- Job: carry the magnetic flux and the cage of a four-pole induction motor, and pass its torque to the shaft.
- Shaft seat: 27.04 mm diameter, 70 mm long.
- Stator: bore 38.6 mm, 70 mm long, level with this part at both ends. The running gap is to be 0.3 mm.
- Cage: 18 round copper bars of 2.8 mm, parallel to the axis and equally spaced on a radius of 16.9 mm. They are pushed in from one end, then brazed to a ring at each end.
- Load: 0.6 Nm at 24,000 rpm. The stator field alternates at 800 Hz.
- Surroundings: dry, inside a water-cooled housing.
- Quantity: 1,500 a year.

A solid core would heat from eddy currents, because the stator's slots make the field at its surface ripple quickly. So I stack stamped 0.35 mm electrical sheet to 70 mm and grind the bore and the outside.

- **Bore, 27 mm.** It is shrunk on the 27.04 mm seat. Only 1.97 mm of iron inside the bars runs unbroken round. At 24,000 rpm it carries a hoop force of about 71 N per mm of length, so 36 MPa, which opens the bore by 36 / 205,000 × 27 = 0.005 mm. Most of the 0.04 mm grip stays.
- **Outside, 38 mm.** This leaves the 0.3 mm gap.
- **Bar holes, 2.85 mm.** The bars slide in with 0.05 mm of play. The teeth between holes are 3 mm wide at the bars' circle.
- **Slits, 1 mm wide.** Each hole is open to the outside. Closed, it would have a bridge 0.7 mm thick over the bar, and flux would take that short way round instead of linking the cage.

CAD program (CadQuery, mm):

```python
"""Rotor core. Its slots are slit open, so that no flux is short-circuited over the bars."""

import cadquery as cq

CORE_L = 70
ROTOR_D = 38
ROTOR_BORE = 27
BARS = 18
BAR_HOLE = 2.85
BAR_R = 16.9
BAR_SLIT = 1
stock = 0

bar_holes = (
    cq.Workplane("XY")
    .polarArray(BAR_R, 0, 360, BARS)
    .circle(BAR_HOLE / 2)
    .extrude(CORE_L)
)

slits = (
    cq.Workplane("XY")
    .polarArray(BAR_R + BAR_HOLE / 2, 0, 360, BARS)
    .rect(BAR_HOLE, BAR_SLIT)
    .extrude(CORE_L)
)

result = (
    cq.Workplane("XY")
    .circle(ROTOR_D / 2 + stock)
    .circle(ROTOR_BORE / 2 - stock)
    .extrude(CORE_L)
    .cut(bar_holes)
    .cut(slits)
)
```
